Between the three jaws of an air gripper there is an open chamber with greased moving parts. We want a cover that keeps most dust out and lies flush with the gripper's face. Depths are counted from that face, radii from the gripper's axis.

The body has a round recess, 32 mm wide, whose depth can be cut to suit. Three tapped M3 holes lie at 0, 120 and 240° on a 22.5 mm circle, for countersunk screws. The jaws pass through at 60, 180 and 300°. Each is 7.98 mm wide, with its inner end at radius 10 mm when shut, and moves 4 mm outward from there. Parts of the jaws sweep below the cover, up to a depth of 2.4 mm, and must not touch it.

It carries no working load. The air is indoor air with some dust, -20 to 70 °C. We need 3,000 a year.

A flat, unloaded plate at this volume is best laser cut, with no press tool. Stainless 304 needs no paint or plating. After cutting, the three holes are countersunk in a jig and the plate is tumbled to take off its edges.

Thickness is the one tight choice. The jaws pass 2.4 mm below the face, so 2 mm of sheet leaves 0.4 mm of air. It is also thick enough for the screws: the countersink is 1.35 mm deep and leaves a land of 0.65 mm under the head.

The disc is 31.6 mm wide, 0.2 mm clear of the recess all round. Three notches, 8.58 mm wide, start at radius 9.3 mm. They clear the jaws by 0.3 mm at each flank and 0.7 mm at the inner end when shut, which keeps the gaps for dust small without rubbing. When the jaws open, the gap at the inner end grows to 4.7 mm, but the part of the jaw that sweeps below the cover then lies under it and blocks most of it.

The part in FreeCAD (millimetres):

```python
"""Centre cover. z = 0 is its underside, on the floor of the recess; its top, at z = 2, is flush with the gripper's face."""

import FreeCAD as App
import Part
from FreeCAD import Vector

JAW_ANGLES = (60, 180, 300)
MOUNT_ANGLES = (0, 120, 240)
COVER_SEAT_D = 32
FIT_ROOM = 0.02  # the jaws are this much under 8 mm, for their own coat and the scatter of their grinding
JAW_W = 8 - FIT_ROOM
JAW_IN = 10
COVER_D = COVER_SEAT_D - 0.4
COVER_T = 2  # leaves a land under the countersinks
NOTCH_W, NOTCH_IN, NOTCH_FILLET = JAW_W + 0.6, JAW_IN - 0.7, 0.5
SCREW_PCD, SCREW_HOLE_D, SINK_D = 22.5, 3.6, 6.3  # ISO 15065 countersink

O, Z = Vector(0, 0, 0), Vector(0, 0, 1)

# the seam of the disc is turned into a notch, which removes it
blank = Part.makeCylinder(COVER_D / 2, COVER_T).rotated(O, Z, JAW_ANGLES[0])

notch = Part.makeBox(COVER_D, NOTCH_W, COVER_T + 2, Vector(NOTCH_IN, -NOTCH_W / 2, -1))
inner_corners = [e for e in notch.Edges if e.BoundBox.XMax < NOTCH_IN + 0.01 and e.BoundBox.ZLength > COVER_T]
notch = notch.makeFillet(NOTCH_FILLET, inner_corners)

hole = Part.makeCylinder(SCREW_HOLE_D / 2, COVER_T + 2, Vector(SCREW_PCD / 2, 0, -1))
# 90 degree countersink, as deep to its tip as its radius
sink = Part.makeCone(0, SINK_D / 2, SINK_D / 2, Vector(SCREW_PCD / 2, 0, COVER_T - SINK_D / 2))

cover = blank
for a in JAW_ANGLES:
    cover = cover.cut(notch.rotated(O, Z, a))
for a in MOUNT_ANGLES:
    cover = cover.cut(hole.rotated(O, Z, a))
    cover = cover.cut(sink.rotated(O, Z, a))

result = cover
Part.show(result)
```
